This part is both chassis and circuit carrier of a small two-motor car that learners solder by hand; 100,000 are needed a year, within 120 × 100 mm. Measure x forward from the axle line and y from the centre line. Two upright motors stand on top at x −12.6, y ±18, each with a 6.15 mm boss and two 1.7 mm screws 12.4 mm apart across the car. Gears 22 mm across and 1.5 mm thick turn at y ±18, their axles 8.3 mm below the underside; each comes up 1.2 mm ahead of its place, then moves back into mesh. Bearing screws of 2.2 mm sit at x 0, y ±6.3 and ±26.1, and an M5 skid screw at x 67.5. The wheels are 26.6 mm across, with inner faces at y ±29.9. A 58 × 31.2 mm cell holder is stuck on crosswise at x 23.5. Floor lamps at x 70.6 and light sensors at x 64.6 hang at y ±10.

One plate has to carry the circuit and hold motors and axles in line, so I use 1.6 mm FR4, etched, drilled and routed. The tracks lie underneath, where the leads of the parts on top are soldered.

The outline is 105 × 72 mm. It narrows to 57.5 mm between the wheels, which leaves 1.15 mm to each rim. At the underside a gear is 2 × √(11² − 8.3²) = 14.4 mm long, so each slot is 18 × 3 mm, with 0.75 mm beside the gear. The slot is centred 0.8 mm ahead of the axle, to give room for the gear's way into mesh.

A 6.3 mm hole pilots each motor's boss, because this position sets the gear mesh. The screw holes clear their threads by 0.1 to 0.2 mm: 1.9 mm for the motors, 2.3 mm for the bearings, whose screws also place the axles, and 5.2 mm for the skid. Component holes are 0.8 or 1.0 mm, to suit the leads.

The part in CadQuery (millimetres):

```python
"""Board."""

from math import sqrt
import cadquery as cq

LEFT, RIGHT = 1, -1
SIDES = (LEFT, RIGHT)
TYRE_BORE = 21.8
TYRE_CORD = 2.4
AXLE_Z = TYRE_BORE / 2 + TYRE_CORD
SLEEVE_RISE = 6.3
SLEEVE_Y = (6.3, 26.1)
SPACER_T = 2
MODULE = 0.5
GEAR_TEETH = 42
WORM_D = 5
WORM_PITCH_R = WORM_D / 2 - MODULE
CENTRES, DRIVE_Y = MODULE * GEAR_TEETH / 2 + WORM_PITCH_R + 0.1, 18
BOARD_L, BOARD_W, BOARD_T = 105, 72, 1.6
BOARD_Z = AXLE_Z + SLEEVE_RISE + SPACER_T
BOARD_TOP = BOARD_Z + BOARD_T
NOSE_X, NOSE_R, TIP_R, NECK_R, WAIST = 76.5, 50, 3.5, 6, 57.5
TAIL_X = NOSE_X - BOARD_L
TAIL_W, TAIL_L, NOTCH_W, NOTCH_DEPTH, CORNER_R, EAR_R = 68.5, 11.5, 20, 3, 1, 2
SLOT_L, SLOT_W, SLOT_X = 18, 3, 0.8
MOTOR_HOLE = 6.3
MOTOR_SCREW_HOLE, SLEEVE_SCREW_HOLE, SKID_HOLE, TRAY_FIXING_HOLE, TOOLING_HOLE = 1.9, 2.3, 5.2, 3.5, 1.5
TOOLING_PLACES = [(63, 28.4), *[(-22, s * 32) for s in SIDES]]
SKID_X = 67.5
GRID = 2.54
MOTOR_SCREW_PITCH = 12.4
TRAY_X = 23.5
TRAY_FIXING_PITCH = 13.2
PACKAGES = {
    "resistor": (0.8, [(-1.5 * GRID, 0), (1.5 * GRID, 0)]),
    "led": (0.8, [(GRID / 2, 0), (-GRID / 2, 0)]),
    "capacitor": (0.8, [(-GRID / 2, 0), (GRID / 2, 0)]),
    "photocell": (0.8, [(-1.7, 0), (1.7, 0)]),
    "to92": (0.8, [(0, 1.5), (-1.5, -0.4), (1.5, -0.4)]),  # base, emitter, collector
    "trimmer": (1.0, [(-3, GRID), (2, 0), (-3, -GRID)]),
    "dip8": (0.8, [(s * (1.5 - k) * GRID, s * 1.5 * GRID) for s in SIDES for k in range(4)]),
    "switch": (1.0, [(s * GRID, k * GRID) for s in SIDES for k in (1, 0, -1)]),
    "wires": (1.0, [(-GRID / 2, 0), (GRID / 2, 0)]),
}


def on_top(x, y, turn=0):
    return cq.Location(cq.Vector(x, y, BOARD_TOP), cq.Vector(0, 0, 1), turn)


def below(x, y, turn=0):
    flip = cq.Location(cq.Vector(0, 0, 0), cq.Vector(1, 0, 0), 180)
    return cq.Location(cq.Vector(x, y, BOARD_Z), cq.Vector(0, 0, 1), turn) * flip


def pair(right, left, package, face, x, y, turn=0):
    """One part on each side of the centre line; turn is the left one's."""
    return {right: (package, face(x, -y, -turn)), left: (package, face(x, y, turn))}


SENSOR_Y, LOAD_RESISTOR_Y = 10, 22.1
PARTS = {
    **pair("R5", "R6", "resistor", on_top, 64.7, LOAD_RESISTOR_Y, 90),
    **pair("R7", "R8", "resistor", on_top, 60, 8.5, 90),
    **pair("R9", "R10", "resistor", on_top, 46.5, 18.1, 90),
    **pair("R11", "R12", "resistor", on_top, 60.4, LOAD_RESISTOR_Y, 90),
    **pair("R13", "R14", "photocell", below, 64.6, SENSOR_Y, 90),
    **pair("RV1", "RV2", "trimmer", on_top, 54.8, 9),
    **pair("C1", "C2", "capacitor", on_top, 70.2, 16),
    **pair("D1", "D2", "led", on_top, 60, 32.5, 90),
    **pair("D4", "D5", "led", below, 70.6, SENSOR_Y),
    "Q1": ("to92", on_top(52, -21.7, 180)),
    "Q2": ("to92", on_top(52, 21.7)),
    "U1": ("dip8", on_top(45.5, 0)),
    "SW1": ("switch", on_top(-14, 0)),
    "J1": ("wires", below(42.4, -23.2, 90)),
    "M1": ("wires", on_top(6.2, -10.2, 90)),
    "M2": ("wires", on_top(6.2, 10.2, 90)),
}


def pins(package):
    return PACKAGES[package][1]


def pads(ref):
    """Where a part's pins pass the board."""
    package, where = PARTS[ref]
    return [(where * cq.Location(cq.Vector(*pin, 0))).toTuple()[0][:2] for pin in pins(package)]


def across(point):
    """The same point on the other side of the centre line."""
    return cq.Vector(point.x, -point.y, 0)


def board_blank():
    centre = cq.Vector(NOSE_X - NOSE_R, 0, 0)
    tip_y, side = BOARD_W / 2 - TIP_R, WAIST / 2
    tip = cq.Vector(centre.x + sqrt((NOSE_R - TIP_R) ** 2 - tip_y**2), tip_y, 0)
    neck = cq.Vector(tip.x - sqrt((TIP_R + NECK_R) ** 2 - (side + NECK_R - tip_y) ** 2), side + NECK_R, 0)
    nose_end = centre + (tip - centre).normalized() * NOSE_R
    tip_top = tip + cq.Vector(0, TIP_R, 0)
    tip_end = tip + (neck - tip).normalized() * TIP_R
    neck_mid = neck + ((tip - neck).normalized() + cq.Vector(0, -1, 0)).normalized() * NECK_R
    neck_end = cq.Vector(neck.x, side, 0)
    ear_x = TAIL_X + TAIL_L
    tail = [
        (ear_x, side),
        (ear_x, TAIL_W / 2),
        (TAIL_X, TAIL_W / 2),
        (TAIL_X, NOTCH_W / 2 + NOTCH_DEPTH),
        (TAIL_X + NOTCH_DEPTH, NOTCH_W / 2),
    ]

    def at_waist(edge):
        return abs(abs(edge.Center().y) - side) < 0.1

    return (
        cq.Workplane("XY")
        .moveTo(neck.x, -side)
        .threePointArc(across(neck_mid), across(tip_end))
        .threePointArc(across(tip_top), across(nose_end))
        .threePointArc((NOSE_X, 0), nose_end)
        .threePointArc(tip_top, tip_end)
        .threePointArc(neck_mid, neck_end)
        .polyline(tail + [(x, -y) for x, y in reversed(tail)], includeCurrent=True)
        .close()
        .extrude(BOARD_T)
        .edges("|Z")
        .filter(lambda e: e.Center().x < ear_x + 0.1 and not at_waist(e))
        .fillet(CORNER_R)
        .edges("|Z")
        .filter(lambda e: e.Center().x < ear_x + 0.1 and at_waist(e))
        .fillet(EAR_R)
    )


SLEEVE_PLACES = [(0, s * y) for s in SIDES for y in SLEEVE_Y]
MOTOR_SCREW_PLACES = [(-CENTRES, s * DRIVE_Y + k * MOTOR_SCREW_PITCH / 2) for s in SIDES for k in (-1, 1)]
FIXING_HOLES = [
    (SKID_HOLE, [(SKID_X, 0)]),
    (SLEEVE_SCREW_HOLE, SLEEVE_PLACES),
    (MOTOR_SCREW_HOLE, MOTOR_SCREW_PLACES),
    (TRAY_FIXING_HOLE, [(TRAY_X + k * TRAY_FIXING_PITCH / 2, 0) for k in (-1, 1)]),
    (TOOLING_HOLE, TOOLING_PLACES),
    (MOTOR_HOLE, [(-CENTRES, s * DRIVE_Y) for s in SIDES]),
]
PIN_HOLES = [
    (drill, [pad for ref in PARTS if PARTS[ref][0] == package for pad in pads(ref)])
    for package, (drill, _) in PACKAGES.items()
]

slots = (
    cq.Workplane("XY")
    .pushPoints([(SLOT_X, s * DRIVE_Y) for s in SIDES])
    .slot2D(SLOT_L, SLOT_W)
    .extrude(BOARD_T)
)
board = board_blank().cut(slots)
for d, places in FIXING_HOLES + PIN_HOLES:
    board = board.cut(cq.Workplane("XY").pushPoints(places).circle(d / 2).extrude(BOARD_T))

result = board
```
